- Holds an encoder's magnet ring true on a motor shaft at 4,950 rpm, and clamps the brake hub below it.
- Datum: top of a shim on that hub, 19 to 26 mm across; heights run upwards.
- Shaft: 18.99 mm plain up to 1.3, then a relief, then M18 × 0.5 from 2.6 to 4.25.
- Magnet ring: 21.5 bore, 33 outside, 1 thick, bonded; its top at 3.25, for a 0.5 gap to the sensor.
- Below: a fixed plate with a 28 bore, top at 0.5; screw heads on it reach 2.5 high, from a radius of 18.6 outwards.
- Above: a circuit board at 4.75.
- Only the top is open to a tool, and the shaft's end is hollow.
- 1,500 needed per year.

A nut and a magnet seat in one piece save height, but a thread centres badly. So a plain 19 mm bore, 1.7 mm deep, sits on the shaft's land and does the centring; the fine thread above it only pulls. About 1.35 mm of full thread engages, not quite three turns.

I turn it from 6061, which is light and non-magnetic. Clamping face, bore, thread and ring seat come from one chucking, so the magnet runs true to the bore and square to the face.

A 25 mm boss passes through the fixed plate's opening. Above it, a 1 mm flange starts at 1.25 mm, 0.75 mm clear of the plate. At 36 mm across, it misses the screw heads by 0.6 mm. The ring fits over a 21.48 mm neck, which leaves room for adhesive.

Four notches in the rim take a pin socket from above. They stop 0.1 mm outside the magnet.

CAD program (FreeCAD, mm):

```python
"""Magnet carrier."""

import FreeCAD as App
import Part
from FreeCAD import Vector

SEAM = 0.2
EDGE = 0.3
GLUE = 0.04
HUB_D = 25
HUB_BORE = 19
NUT_D = 18
CARRIER_D = 36
CARRIER_H = 4.25
CARRIER_BOSS = 1.25
CARRIER_FLANGE = 2.25
CARRIER_PILOT_H = 1.7
SPANNER_R, SPANNER_W, SPANNER_CORNER, SPANNER_ANGLES = 16.6, 4, 0.8, range(0, 360, 90)
MAGNET_BORE = 21.5
MAGNET_SEAT_D = MAGNET_BORE - GLUE / 2
MAGNET_CARRIER = [
    (HUB_D, 0), (HUB_D, CARRIER_BOSS), (CARRIER_D, CARRIER_BOSS), (CARRIER_D, CARRIER_FLANGE),
    (MAGNET_SEAT_D, CARRIER_FLANGE), (MAGNET_SEAT_D, CARRIER_H, EDGE),
    (NUT_D, CARRIER_H), (NUT_D, CARRIER_PILOT_H), (HUB_BORE, CARRIER_PILOT_H), (HUB_BORE, 0, SEAM)]


def chamfered(section):
    """The corners of a section in the XZ plane, with its chamfers cut."""
    points, out = [Vector(p[0] / 2, 0, p[1]) for p in section], []
    for k, (corner, at) in enumerate(zip(section, points)):
        if len(corner) == 3:
            out += [at + (points[j % len(points)] - at).normalize() * corner[2] for j in (k - 1, k + 1)]
        else:
            out.append(at)
    return out


def half_section(section):
    points = chamfered(section)
    return Part.Face(Part.makePolygon(points + points[:1]))


def spanner_notches():
    notch = Part.makeBox(SPANNER_W, SPANNER_W, CARRIER_FLANGE, Vector(SPANNER_R, -SPANNER_W / 2, 0))
    upright = [e for e in notch.Edges if e.BoundBox.ZLength > CARRIER_FLANGE / 2]
    notch = notch.makeFillet(SPANNER_CORNER, upright)
    return [notch.rotated(Vector(0, 0, 0), Vector(0, 0, 1), angle) for angle in SPANNER_ANGLES]


carrier = half_section(MAGNET_CARRIER).revolve(Vector(0, 0, 0), Vector(0, 0, 1), 360)
carrier = carrier.cut(spanner_notches())

result = carrier
Part.show(result)
```
